- Closes the rear of a flameproof servo motor's stator housing; carries rear bearing, brake, encoder and rear housing.
- Datum: front joint face on the shaft axis; z forward, x across, y up, mm.
- Stator housing: bore 52. Rear housing: bore 52, face at z −11, four M5 screws from behind on 70 x 34.
- Bearing 26 x 8, front face z −0.3. The brake, 38 across, clamps its outer ring; M3 threads on a 32 circle at 30°, 150°, 270°.
- Encoder feet: M3 at x ±20, z −13.5.
- Six M3 studs end at z −6.5: (±25.3, ±17.6), (17.6, 25.3), (−17.6, −25.3). Sleeve nuts from behind: heads 7.5 x 3.5, shanks 5 x 5.5.
- Dowel 3 x 10 at (−17.6, 25.3).
- Lead tubes 3.2 on radius 21.2 at 25°, 50°, 90°, 130°, 290°, 330°.
- Both joints: 12.5 flame path, 1.5 O-ring, 10 bar.
- 800 a year.

Two flame joints back to back, with a bearing between them, call for one stiff piece. I sand-cast it in A356 and machine the joints and seats.

Each spigot is 17 mm long with 0.05 mm of play. Its O-ring groove starts 13.5 mm from the shoulder, so 13 mm of path is left after the bore's chamfer. Pockets of 46 mm hollow both spigots to a 3 mm wall, 1.8 mm under the O-ring groove, and leave a 16 mm web for the bearing.

The bearing's seat is 0.2 mm shallower than the bearing, so the brake's screws clamp the outer ring and not the casting. The brake is centred in a 38 mm recess.

The M5 holes are drilled 14 mm deep, more than the 11 mm collar, so four lugs carry on forward and keep them blind. The nuts' heads sink 4 mm, clear of the rear housing's face. Stud, lead and brake holes go right through, but they all lie inside the two joints or are covered by the rear housing's face.

The part in build123d (millimetres):

```python
"""End shield. Carries the locating bearing, the brake in front of it, the encoder behind it, and the guides of the stator's flying leads."""

import math
from build123d import *

LEAD = 0.5  # lead-in chamfer of bores, spigots and journals
EDGE = 0.3  # chamfer of small pieces
DRAFT = 1  # degrees, on castings
SLOPE = math.tan(math.radians(DRAFT))
CLEAR = {3: 3.4, 4: 4.5, 5: 5.5}  # clearance holes
PITCH = {3: 0.5, 4: 0.7, 5: 0.8, 20: 1.5, 32: 1}
SPIGOT, FLAME_PLAY = 17, 0.05
GROOVE_AT = 13.5
GROOVE_W = 2
GROOVE_DEPTH = 1.2
JOINT_D = 52
FLANGE_T = 7
TIE_GRID = (50.6, 35.2)
DOWEL_D = 3
DOWEL_L = 10
DOWEL_HOLE = (2.8, 5.5)
REAR_BEARING = (10, 26)
BEARING_W = 8
BODY_L = 157
COLLAR, COLLAR_T, COLLAR_R = 64, 11, 7
LUG_GRID, LUG_D, LUG_L, EAR_R = (70, 34), 10, 11, 1.5
LUG_HOLE = (11.5, 14)  # M5 thread and drill depth
NUT_HOLE, NUT_SEAT = 5.3, (8, 4)  # for the sleeve nuts' shanks and heads
POCKET_D, POCKET_DEPTH = 46, 14.5  # in both spigots
BRAKE_RECESS, SHIELD_BORE, BEARING_PROUD = 3, 23, 0.2  # the rear bearing stands proud of its seat, so that the brake's screws clamp it
LEAD_HOLE_D, LEAD_HOLE_R, BRAKE_LEAD_ANGLE = 3.3, 21.2, 25
ARM_SPAN, ARM_HOLE = 40, (6.3, 7.2)  # M3 thread and drill depth for the feet of the encoder's coupling
SLOTS = 9
PHASE_TEETH = {"U": 1, "V": 0, "W": 8}  # the tooth on which each phase begins, and over which its lead is soldered in
SENSOR_LEAD_TEETH = (5, 6)
BRAKE_D = 38
BRAKE_PCD = 32
HOUSING_AT = -FLANGE_T
SHIELD_AT = HOUSING_AT - BODY_L
REAR_AT = SHIELD_AT - COLLAR_T
RECESS_AT = SHIELD_AT + SPIGOT - POCKET_DEPTH - BRAKE_RECESS
REAR_BEARING_AT = RECESS_AT + BEARING_PROUD
REAR_BEARING_END = REAR_BEARING_AT - BEARING_W
ARM_AT = REAR_AT - SPIGOT + POCKET_DEPTH


def polar(radius, angle):
    return radius * math.cos(math.radians(angle)), radius * math.sin(math.radians(angle))


def grid(x_span, y_span):
    return [(sx * x_span / 2, sy * y_span / 2) for sx, sy in ((1, 1), (-1, 1), (-1, -1), (1, -1))]


def over_tooth(radius, tooth):
    return polar(radius, 90 + tooth * 360 / SLOTS)


def both_sides(half):
    """A closed list of corners (x, y, radius) from the half of it that lies at x >= 0."""
    return [*half, *((-x, *rest) for x, *rest in reversed(half) if x)]


def outline(corners, plane=Plane.XY):
    """A sketch through corners (x, y) or (x, y, radius), counter-clockwise."""
    with BuildSketch(plane) as sketch:
        with BuildLine():
            Polyline(*(c[:2] for c in corners), close=True)
        make_face()
        for x, y, radius in (c for c in corners if len(c) > 2 and c[2]):
            fillet(sketch.vertices().sort_by_distance((x, y, 0))[0], radius)
    return sketch.sketch


def half_section(points):
    """Points (diameter, z) as a sketch to revolve about Z."""
    return outline([(d / 2, z) for d, z in points], Plane.XZ)


def stepped(steps, start, lead=LEAD):
    """Points (diameter, z) of steps (diameter, far end), each with a lead-in where it begins; the steps grow or shrink all the way."""
    points, grows = [], 1 if len(steps) < 2 or steps[1][0] > steps[0][0] else -1
    for k, (d, end) in enumerate(steps):
        size = lead if k == 0 else min(lead, abs(d - steps[k - 1][0]) / 4)
        points += [(d - 2 * size * grows, start), (d, start + math.copysign(size, end - start)), (d, end)]
        start = end
    return points


def spigot_line(bore, shoulder, way):
    """A flameproof spigot for that bore, from its free end to its shoulder."""
    return stepped([(bore - FLAME_PLAY, shoulder)], shoulder + way * SPIGOT)


def mouth(bore, face, way, depth):
    """A bore that runs depth from a face, with its lead-in."""
    return [(bore + 2 * LEAD, face), (bore, face + way * LEAD), (bore, face + way * depth)]


def solid_of(points):
    """The section between a line of points (diameter, z) and the axis."""
    return half_section([(0, points[0][1]), *points, (0, points[-1][1])])


def band(inner, outer, z0, z1):
    return half_section([(inner, z0), (outer, z0), (outer, z1), (inner, z1)])


def oring_groove(bore, shoulder, way):
    return band(bore - 2 * GROOVE_DEPTH, bore + 1, shoulder + way * GROOVE_AT, shoulder + way * (GROOVE_AT + GROOVE_W))


def blind_tap(size, thread, drilled, point=118):
    """A tapped blind hole from z = 0 downward: thread at the major diameter, then the tap drill and its point."""
    core = size - PITCH[size]
    tip = [(0, -drilled - core / 2 / math.tan(math.radians(point / 2)))] if point < 180 else [(0, -drilled)]
    with BuildPart() as hole:
        revolve(half_section([(0, 0), (size, 0), (size, -thread), (core, -thread), (core, -drilled), *tip]), Axis.Z)
    return hole.part


def dowel_hole():
    """From z = 0 downward: a lead-in, the reamed half of the dowel's length, and the flat end of the drilled hole."""
    drill, depth = DOWEL_HOLE
    with BuildPart() as hole:
        revolve(solid_of([(DOWEL_D + EDGE, 0), (DOWEL_D, -EDGE / 2), (DOWEL_D, -DOWEL_L / 2), (drill, -DOWEL_L / 2), (drill, -depth)]), Axis.Z)
    return hole.part


def drafted(sketch, height, angle=DRAFT):
    """A sketch that lies square to Z, raised by height with its sides leaning in."""
    base = Plane(origin=(0, 0, sketch.bounding_box().min.Z), z_dir=(0, 0, math.copysign(1, height)))
    with BuildPart() as part:
        extrude(sketch, abs(height), dir=base.z_dir)
        draft([face for face in part.faces() if abs(face.normal_at().Z) < 0.5], base, angle)
    return part.part


def facing(origin, normal):
    return Plane(origin=origin, z_dir=normal)


TIES, DOWEL = [*grid(*TIE_GRID), *grid(*reversed(TIE_GRID))[::2]], grid(*reversed(TIE_GRID))[1]


def collar_outline(plane=Plane.XY):
    """The square collar with its four ears, on the end shield and on the rear housing."""
    half = COLLAR / 2
    square = outline(both_sides([(0, -half), (half, -half + half * SLOPE, COLLAR_R), (half, half - half * SLOPE, COLLAR_R), (0, half)]))
    with BuildSketch(plane) as sketch:
        add(square)
        with GridLocations(0, LUG_GRID[1], 1, 2):
            SlotOverall(LUG_GRID[0] + LUG_D, LUG_D)
        fillet([v for v in sketch.vertices() if abs(abs(v.X) - half) < 0.01 and abs(v.Y) < (LUG_GRID[1] + LUG_D) / 2 + 0.01], EAR_R)
    return sketch.sketch


def lug(root, tip=LUG_L):
    """A lug that goes on from the collar's ear with the same draft, from z = root."""
    with BuildPart() as part:
        with BuildSketch(Plane.XY.offset(root)):
            Circle(LUG_D / 2 - (COLLAR_T + root) * SLOPE - 0.05)
        extrude(amount=tip - root, taper=DRAFT)
        fillet(part.edges().sort_by(Axis.Z)[-1], 1)
    return part.part


SHIELD_FRONT_BORE = [*mouth(POCKET_D, SPIGOT, -1, POCKET_DEPTH), *mouth(BRAKE_D, SPIGOT - POCKET_DEPTH, -1, BRAKE_RECESS),
                     *mouth(REAR_BEARING[1], RECESS_AT - SHIELD_AT, -1, RECESS_AT - REAR_BEARING_END),
                     (SHIELD_BORE, REAR_BEARING_END - SHIELD_AT), (SHIELD_BORE, ARM_AT - SHIELD_AT)]
SHIELD_REAR_BORE = mouth(POCKET_D, -COLLAR_T - SPIGOT, 1, POCKET_DEPTH)
BRAKE_SCREWS = [polar(BRAKE_PCD / 2, 30 + 120 * k) for k in range(3)]
ARM_SCREWS = [(ARM_SPAN / 2, 0), (-ARM_SPAN / 2, 0)]
PHASE_HOLES, SENSOR_HOLES = ([over_tooth(LEAD_HOLE_R, tooth) for tooth in teeth] for teeth in (PHASE_TEETH.values(), SENSOR_LEAD_TEETH))
STATOR_LEAD_HOLES, BRAKE_LEAD_HOLE = [*PHASE_HOLES, *SENSOR_HOLES], polar(LEAD_HOLE_R, BRAKE_LEAD_ANGLE)
LEAD_HOLES = [*STATOR_LEAD_HOLES, BRAKE_LEAD_HOLE]

with BuildPart() as part:
    add(drafted(collar_outline(Plane.XY.offset(-COLLAR_T)), COLLAR_T))
    with Locations(*grid(*LUG_GRID)):
        add(lug(0))
    for shoulder, way in ((0, 1), (-COLLAR_T, -1)):
        revolve(solid_of(spigot_line(JOINT_D, shoulder, way)), Axis.Z)
        revolve(oring_groove(JOINT_D, shoulder, way), Axis.Z, mode=Mode.SUBTRACT)
    revolve(solid_of(SHIELD_FRONT_BORE), Axis.Z, mode=Mode.SUBTRACT)
    revolve(solid_of(SHIELD_REAR_BORE), Axis.Z, mode=Mode.SUBTRACT)
    with Locations(*LEAD_HOLES):
        Hole(LEAD_HOLE_D / 2)
    with Locations(*BRAKE_SCREWS):
        Hole(CLEAR[3] / 2)
    with Locations(*(facing((x, y, -COLLAR_T), (0, 0, -1)) for x, y in TIES)):
        CounterBoreHole(NUT_HOLE / 2, NUT_SEAT[0] / 2, NUT_SEAT[1], COLLAR_T)
    with Locations(DOWEL):
        add(dowel_hole(), mode=Mode.SUBTRACT)
    with Locations(*(facing((x, y, -COLLAR_T), (0, 0, -1)) for x, y in grid(*LUG_GRID))):
        add(blind_tap(5, *LUG_HOLE), mode=Mode.SUBTRACT)
    with Locations(*(facing((x, y, ARM_AT - SHIELD_AT), (0, 0, -1)) for x, y in ARM_SCREWS)):
        add(blind_tap(3, *ARM_HOLE), mode=Mode.SUBTRACT)

result = part.part
```
